Two seats stand over a utility vehicle's engine. A cross tie behind them joins the steel foot plates of the roll cage and must be removable with the cage's rear part, so that the engine can be lifted out. 4,000 a year.

- The deck's side tubes are 1,060 mm apart between inner faces, their tops at deck level. The foot plates lie on them and reach 60 mm inward, with their undersides at deck level.
- The seat pans rest on the tie, also at deck level.
- A plate in the middle carries both belt buckles. In a 10 g stop with two 80 kg occupants, the tie's share is 4 kN, forward and up at 45°.
- A belt cover underneath reaches to 90 mm below deck level.

The tie hangs under the foot plates with its top at deck level, so plates and seat pans share one plane. It is 1,050 mm long, which leaves 5 mm to the deck's tube at each end. It touches the frame nowhere and lifts out with the plates. About 55 mm of each end lies under its plate for welding.

The belts pull at mid-span. Between the plates there are 940 mm, so 4 kN gives 4,000 × 940 / 4 = 940 N·m, diagonal to the section. I use S355 box tube 60 × 40 × 4, laid flat. The two bending stresses add up to about 130 MPa at the corner, well below yield.

Flat is also right for the room: 40 mm deep leaves 50 mm above the belt cover, and 60 mm gives the seat pans a broad rest. It is sawn square, welded and powder-coated.

CAD program (OpenSCAD, mm):

```openscad
// Seat tie. Joins the rear feet; it comes off with them, and lets the engine out.
// x runs along the tie from one end; z = 0 is the tube's middle, 20 mm below deck level.

$fn = 96;

SEAT_TUBE = [60, 40, 4];
DECK_Y = 555;

width = SEAT_TUBE[0];
height = SEAT_TUBE[1];
wall = SEAT_TUBE[2];
length = 2 * (DECK_Y - 30);

module rounded_rect(size, r) {
    offset(r = r)
        offset(delta = -r)
            square(size, center = true);
}

module bore() {
    rounded_rect([width - 2 * wall, height - 2 * wall], 1);
}

rotate([90, 0, 90])
    linear_extrude(height = length)
        difference() {
            rounded_rect([width, height], wall + 1);
            bore();
        }
```
